Cross plates hold the two folded 304 sides of a conveyor apart, and some also take the thrust of the belt tensioners.

Dimensions are from the lane's middle at shaft height.
- The sides' inner faces are at ±77 mm, flat from 55 mm below to 60 mm above shaft height.
- On the longer of the machine's two lanes, a round-ended window in each side, 68 mm high and centred 1 mm above shaft height, ends 5 mm inward of the end plates' outer faces.
- Belt teeth pass 67 mm above and below.
- At the lane's ends, a bearing plate 15 mm thick lies against each side. An M8 jack screw must push on its end, at ±67 mm and shaft height, with up to 0.85 kN, and be locked once set.
- The joint to the sides is permanent and keeps them parallel.

Food plant, dry, wiped down. A machine holds seven, so 210 a year, all alike.

The jack screws set the thickness. A plate of 8 mm gives an M8 thread a full diameter of engagement, so no nut has to be welded on; a lock nut secures the setting.

The screws push only 10 mm from the sides, so bending is slight: 850 N x 10 mm = 8.5 N m. The thrust spreads over only some 28 mm of the height before it reaches the side, a section of 0.30 cm³, which gives 28 MPa; 304 yields at about 210 MPa. The rest of the plate works as a spacer. Its height of 96 mm gives long welds that hold the sides square, stays on their flat part, and leaves 19 mm to the belt teeth above and below. At the ends of the longer lane the plate overlaps the windows by 3 mm, which breaks the weld on its inner face for 28 mm; the weld on its outer face, which the thrust pulls on, runs the full height.

I choose 304 because it is welded to 304 sides. A laser cuts the 154 x 96 mm outline accurately enough to set the lane's width, and the two holes are then drilled and tapped. Plates in the middle of a lane have the same holes, unused, which keeps one part number.

The part in FreeCAD (millimetres):

```python
"""Cross plate: X runs across the lane and Y is the height, both from the lane's middle at shaft height; Z runs through the thickness."""

import FreeCAD as App
import Part
from FreeCAD import Vector

LANE_HALF = 80
SIDE_T = 3
LANE_IN = LANE_HALF - SIDE_T
CROSS_T = 8
CROSS_H = 96
JACK_Y = 67

plate = Part.makeBox(2 * LANE_IN, CROSS_H, CROSS_T, Vector(-LANE_IN, -CROSS_H / 2, 0))
plate = plate.makeFillet(1, [e for e in plate.Edges if e.BoundBox.ZLength > CROSS_T / 2])
for x in (-JACK_Y, JACK_Y):
    plate = plate.cut(Part.makeCylinder(8 / 2, CROSS_T, Vector(x, 0, 0)))

result = plate
Part.show(result)
```
